- Job: the ball-shaped end of a mirror's yoke arm. It carries one pivot of the head and houses a sprung electrical contact.
- Datum: the face toward the head, z = 0; z runs outward along the tilt axis.
- Head: a nylon journal, 9.8 mm across and 3 mm long, turns in the boss. Its flange, 15.5 mm across, rubs on the face.
- Arm: a 9.525 × 1.5 mm steel tube arrives from below, its axis crossing the tilt axis at z = 17 and leaning 1.2° toward the head. It is brazed in.
- Contact: an insulating sleeve, 8 mm across, lies from z = 3.5 to 10.2, with a snap bead of 8.5 mm from z = 7 to 8.5. Behind it a washer of 8 × 1 mm takes 5 N from a spring. Its 3.5 mm shank reaches 3 mm further.
- A 1.2 mm lead runs from the contact into the arm.
- Loads: 50 N across the journal, 105 N on the face.
- 100,000 a year; visible.

Stepped bores on one axis make this a turning job, in C360 brass, which also takes the braze. A 15 mm barrel blends by a 3 mm radius into a 16.5 mm ball.

The journal's bore is 10 mm wide and 3.5 mm deep. The extra 0.5 mm of depth keeps the journal off the bottom, so the face takes the squeeze. The journal's pressure is only 50/(9.8 × 3) = 1.7 MPa.

Behind it an 8.1 mm bore ends at z = 11.2, where the spring's washer sits. An 8.8 mm groove catches the sleeve's bead.

The tube's socket is drilled 9.7 mm across, for a braze gap of 0.09 mm. Its full diameter stops 2.1 mm short of the ball's centre, which gives a lap of about 4.6 mm. It leaves about 0.9 mm of brass under the washer. A 6 mm passage joins bore and socket for the lead.

CAD program (CadQuery, mm):

```python
"""Yoke boss."""

from math import radians, tan
import cadquery as cq

PLAY = 0.2
CHAMFER, DRILL_CONE = 0.3, radians(118 / 2)
YOKE_R = 134
BRAZE_D = 9.7
TUBE_END = 2.1
HEAD_R = 115
BALL_D = 16.5
BARREL_D = 15
BLEND_R = 3
FLANGE_T = 2
FACE_X = HEAD_R + FLANGE_T
BALL_Z = YOKE_R - FACE_X
TUBE_LEAN = 1.2  # the braze socket follows the tube's curve
JOURNAL_D, JOURNAL_L = 10, 3  # short, so that the arms spring over it within four fifths of their yield
BORE_D = 8.1
BORE_L = 11.2
PASSAGE_D = 6
PASSAGE_L = 20.5
LINER_SUNK = JOURNAL_L + 0.5
BEAD_Z = 7
GROOVE_D = 8.8
GROOVE_W = 2


def drilled(d, start, end):
    """A drilled hole with its point."""
    return (
        cq.Workplane("XZ")
        .polyline([(0, start), (d / 2, start), (d / 2, end), (0, end + d / 2 / tan(DRILL_CONE))])
        .close()
        .revolve(360, (0, 0), (0, 1))
    )


def ball_and_barrel():
    ball = cq.Workplane("XY").sphere(BALL_D / 2).translate((0, 0, BALL_Z))
    waist = cq.selectors.BoxSelector(
        (-BALL_D, -BALL_D, BALL_Z - BALL_D / 2), (BALL_D, BALL_D, BALL_Z), boundingbox=True
    )
    return (
        cq.Workplane("XY")
        .circle(BARREL_D / 2)
        .extrude(BALL_Z)
        .union(ball)
        .edges(waist)
        .fillet(BLEND_R)
        .faces("<Z")
        .edges()
        .chamfer(CHAMFER)
        .rotate((0, 0, 0), (0, 0, 1), 180)
    )


groove = cq.Workplane("XY", origin=(0, 0, BEAD_Z - PLAY)).circle(GROOVE_D / 2).extrude(GROOVE_W)
socket = (
    drilled(BRAZE_D, -BALL_D, -TUBE_END)
    .rotate((0, 0, 0), (0, 1, 0), TUBE_LEAN - 90)
    .translate((0, 0, BALL_Z))
)

result = (
    ball_and_barrel()
    .faces("<Z")
    .workplane(origin=(0, 0, 0))
    .cboreHole(BORE_D, JOURNAL_D, LINER_SUNK, BORE_L)
    .cut(groove)
    .cut(drilled(PASSAGE_D, 0, PASSAGE_L))
    .cut(socket)
)
```
